At the hot end of a hand probe, a housing has to hold an alumina tip on a steel tube. The tip is 9.5 mm across and 28 mm long, its end edges rounded by 0.4 mm. Taking its front face as datum, three flats 1.5 mm wide are centred 8.6 mm back, 120° apart and 4.45 mm from the axis, for holding it against pull and twist. The front 7 mm must stay clear. The stem behind is 6 mm outside and 4 mm inside, and a 3.5 mm insulator is fed from the tip into it, blind. The user presses the tip on the work with up to 150 N, and it may be knocked with 20 N sideways. Work reaches 800 °C and may lie in a pocket 15 mm wide. The yearly number is 2,000.

Hot steel outgrows alumina and would crack a cement, so the metal itself grips the ceramic. The housing is turned from 304 stainless, 12.7 mm across, which enters the pocket and can be welded to the stem.

The tip stands on the floor of a 20 mm deep cup. The last 5 mm is a 9.7 mm pilot that centres it, and the rest is 10.2 mm. About 26 mm² of floor carries the push, at 5.7 MPa.

Three milled slots, 2.5 mm wide, free 1.2 mm bands at the rim. With the tip in place, the bands are pressed in by 0.65 mm, on to its flats. On heating, the steel outgrows the alumina by about 0.04 mm there, against flats 0.3 mm deep.

A funnel narrows from 6.5 to 3.8 mm and leads the insulator into the stem. The 9.5 mm neck has a socket 6.1 mm across and 5 mm deep for the stem.

The part in OpenSCAD (millimetres):

```openscad
// Tip housing. Its rim is at x = 0, 8 mm behind the tip's front face, and +x runs toward the stem.

$fn = 96;

SOCKET_D = 6.1;
NECK_SOCKET = 5;
HOUSING_D = 12.7;
HOUSING_L = 22;
NECK_D = 9.5;
NECK_L = 6;
CUP_D = 10.2;
// the floor seats the ceramic and the pilot centres it
CUP_L = 20;
PILOT_D = 9.7;
PILOT_L = 5;
FUNNEL_D = 6.5;
PASSAGE_D = 3.8;
SLOTS = 3;
BAND_W = 1.2;
SLOT_W = 2.5;
SLOT_FLOOR = 4;
BAND_SET = 0.65;
EDGE = 0.2;
eps = 0.01;

// All that lies beyond a chord at that distance from the axis, at each of the housing's slots.
module chords(distance, start, length) {
    for (i = [0 : SLOTS - 1])
        rotate(180 + i * 360 / SLOTS)
            translate([distance, -HOUSING_D / 2, start])
                cube([HOUSING_D / 4, HOUSING_D, length]);
}

module housing_blank() {
    end = HOUSING_L + NECK_L;
    rotate_extrude()
        polygon([
            [0, 0],
            [HOUSING_D / 2 - EDGE, 0],
            [HOUSING_D / 2, EDGE],
            [HOUSING_D / 2, HOUSING_L - EDGE],
            [HOUSING_D / 2 - EDGE, HOUSING_L],
            [NECK_D / 2, HOUSING_L],
            [NECK_D / 2, end - EDGE],
            [NECK_D / 2 - EDGE, end],
            [0, end]
        ]);
}

// Cup, pilot, 90 degree funnel, passage and stem socket.
module bore() {
    end = HOUSING_L + NECK_L;
    rotate_extrude()
        polygon([
            [0, -eps],
            [CUP_D / 2, -eps],
            [CUP_D / 2, CUP_L - PILOT_L],
            [PILOT_D / 2, CUP_L - PILOT_L],
            [PILOT_D / 2, CUP_L],
            [FUNNEL_D / 2, CUP_L],
            [PASSAGE_D / 2, CUP_L + (FUNNEL_D - PASSAGE_D) / 2],
            [PASSAGE_D / 2, end - NECK_SOCKET],
            [SOCKET_D / 2, end - NECK_SOCKET],
            [SOCKET_D / 2, end + eps],
            [0, end + eps]
        ]);
}

// The parts of a disc of that diameter by which the bands are set inwards, running on into the slots.
module band_segments(d) {
    chords(d / 2 - BAND_SET, -2 * eps, BAND_W + 4 * eps);
}

rotate([90, 0, 90])
    difference() {
        housing_blank();
        difference() {
            bore();
            band_segments(CUP_D);
        }
        band_segments(HOUSING_D);
        // the slots free three bands at the rim
        chords(SLOT_FLOOR, BAND_W, SLOT_W);
    }
```
